A servo turns its linkage through this arm, supplied loose with each of 30,000 servos a year. The output is a hardened 15-tooth spline, 7.6 mm over the tips and 6.0 mm over the roots, which stands 5.6 mm above a flat boss 13.5 mm across and is tapped M3, 7.5 mm deep, at its end for a screw 8 mm long. Linkages bolt on with M3 screws at up to 30 mm from the axis, with shorter throws to choose from, and at stall the outermost one pulls with 226 N, 6.8 N·m at the spline, outdoors in wet and grit.

The spline decides the material. Over about 3 mm of engaged teeth, 6.8 N·m presses the flanks with nearly 60 MPa, which a plastic socket would creep under. Aluminium 6061-T6, anodised, holds it and resists the wet.

The arm is milled from flat bar, 4 mm thick, and tapers from a 6.6 mm end radius to 5 mm. The weakest place is at the hub's edge, 6 mm out: 226 N × 24 mm over 106 mm³ is 51 MPa. Four M3 holes at 11, 17, 24 and 30 mm give the choice of throw.

A hub 12 mm across and 3 mm high lifts the arm off the servo, so linkage screws have room. The socket is 5 mm deep, less than the spline's 5.6 mm. The screw therefore clamps the arm on the spline's end, and the hub stays 0.6 mm off the boss. Below the 3.5 mm of broached teeth is an 8 mm relief for the broach's chips. The socket has about 0.02 mm beside each tooth before coating, so it slides on by hand.

CAD program (build123d, mm):

```python
"""Arm horn. Drawn with its hub up, upside down to how it sits on the servo. Origin: on the spline's axis, in the face under the screw's head."""

import math
from build123d import *

OUTPUT_X = 17.7
FIRST_CENTRES, CENTRES, LAST_CENTRES = 14.4, 15, 17.07
CENTRE_X = OUTPUT_X - LAST_CENTRES
POST_X, MOTOR_X = CENTRE_X - CENTRES, CENTRE_X - FIRST_CENTRES
LEAD_IN = 0.3
SPLINE_TEETH = 15
SPLINE_D = 7.6
SPLINE_ROOT = 6
HORN_THREAD = 3
HORN_T, HUB_D, HUB_H, HORN_EDGE, HOLE_EDGE = 4, 12, 3, 0.3, 0.2
SOCKET_DEPTH, SOCKET_TEETH_L, CHIP_ROOM_D, HORN_BORE = 5, 3.5, 8, 3.2
SOCKET_PLAY, SOCKET_RELIEF = 0.01, 0.04  # added beside each tooth, and over tips and roots, before coating; on the sloping flanks the two together leave about 0.02: a horn slides on and bears on the flanks
ARM_ROOT_R, ARM_TIP_R, ARM_L, ARM_HOLES = 6.6, 5, 31.5, (11, 17, 24, 30)
UP = (Align.CENTER, Align.CENTER, Align.MIN)
DOWN = (Align.CENTER, Align.CENTER, Align.MAX)


def polar(r, degrees):
    return r * math.cos(math.radians(degrees)), r * math.sin(math.radians(degrees))


def level(z):
    return Plane.XY.offset(z)


def bore(places, d, low, high, mode=Mode.SUBTRACT):
    with Locations(*[(x, y, low) for x, y in places]):
        Cylinder(d / 2, high - low, align=UP, mode=mode)


def lead_in(places, d, z, way, size=LEAD_IN):
    """A 45 degree chamfer at the mouth of a hole that opens upward (way 1) or downward (way -1) at z."""
    with Locations(*[(x, y, z) for x, y in places]):
        Cone(*(d / 2, d / 2 + size)[::way], size, align=DOWN if way > 0 else UP, mode=Mode.SUBTRACT)


def turned(outline, mode=Mode.ADD):
    """Revolves an outline of (radius, z) about the z axis."""
    with BuildSketch(Plane.XZ) as section:
        Polygon(*outline, align=None)
    revolve(section.sketch, Axis.Z, mode=mode)


ORIGIN, OUTPUT_AT, CENTRE_AT, POST_AT, MOTOR_AT = ([(x, 0)] for x in (0, OUTPUT_X, CENTRE_X, POST_X, MOTOR_X))


def spline_points(play=0.0, relief=0.0):
    tip, root = SPLINE_D / 2 + relief, SPLINE_ROOT / 2 + relief
    flank = ((root, -8.5), (tip - 0.15, -4.5), (tip, -2.5), (tip, 2.5), (tip - 0.15, 4.5), (root, 8.5))
    return [polar(r, 360 / SPLINE_TEETH * k + a + math.copysign(math.degrees(play / r), a)) for k in range(SPLINE_TEETH) for r, a in flank]


def horn_hub():
    """The hub of a horn, with the socket for the 15-tooth spline and chip room under it."""
    top = HORN_T + HUB_H
    turned([(0, HORN_T), (HUB_D / 2, HORN_T), (HUB_D / 2, top - HORN_EDGE), (HUB_D / 2 - HORN_EDGE, top), (0, top)])
    with BuildSketch(level(top)) as socket:
        Polygon(*spline_points(SOCKET_PLAY, SOCKET_RELIEF), align=None)
    extrude(socket.sketch, -SOCKET_TEETH_L, mode=Mode.SUBTRACT)
    lead_in(ORIGIN, SPLINE_ROOT + 2 * SOCKET_RELIEF, top, 1, 0.5)
    bore(ORIGIN, CHIP_ROOM_D, top - SOCKET_DEPTH, top - SOCKET_TEETH_L)
    bore(ORIGIN, HORN_BORE, 0, top)


def arm_tangent():
    """The angle at which the arm's sides touch its two round ends."""
    return math.degrees(math.acos((ARM_ROOT_R - ARM_TIP_R) / ARM_L))


(rx, ry), (tx, ty) = polar(ARM_ROOT_R, arm_tangent()), polar(ARM_TIP_R, arm_tangent())
with BuildPart() as horn:
    with BuildSketch():
        with BuildLine():
            ThreePointArc((rx, ry), (-ARM_ROOT_R, 0), (rx, -ry))
            Line((rx, -ry), (ARM_L + tx, -ty))
            ThreePointArc((ARM_L + tx, -ty), (ARM_L + ARM_TIP_R, 0), (ARM_L + tx, ty))
            Line((ARM_L + tx, ty), (rx, ry))
        make_face()
    extrude(amount=HORN_T)
    chamfer(horn.edges().group_by(Axis.Z)[0] + horn.edges().group_by(Axis.Z)[-1], HORN_EDGE)
    horn_hub()
    bore([(x, 0) for x in ARM_HOLES], HORN_THREAD, 0, HORN_T)
    lead_in([(x, 0) for x in ARM_HOLES], HORN_THREAD, HORN_T, 1, HOLE_EDGE)

result = horn.part
```
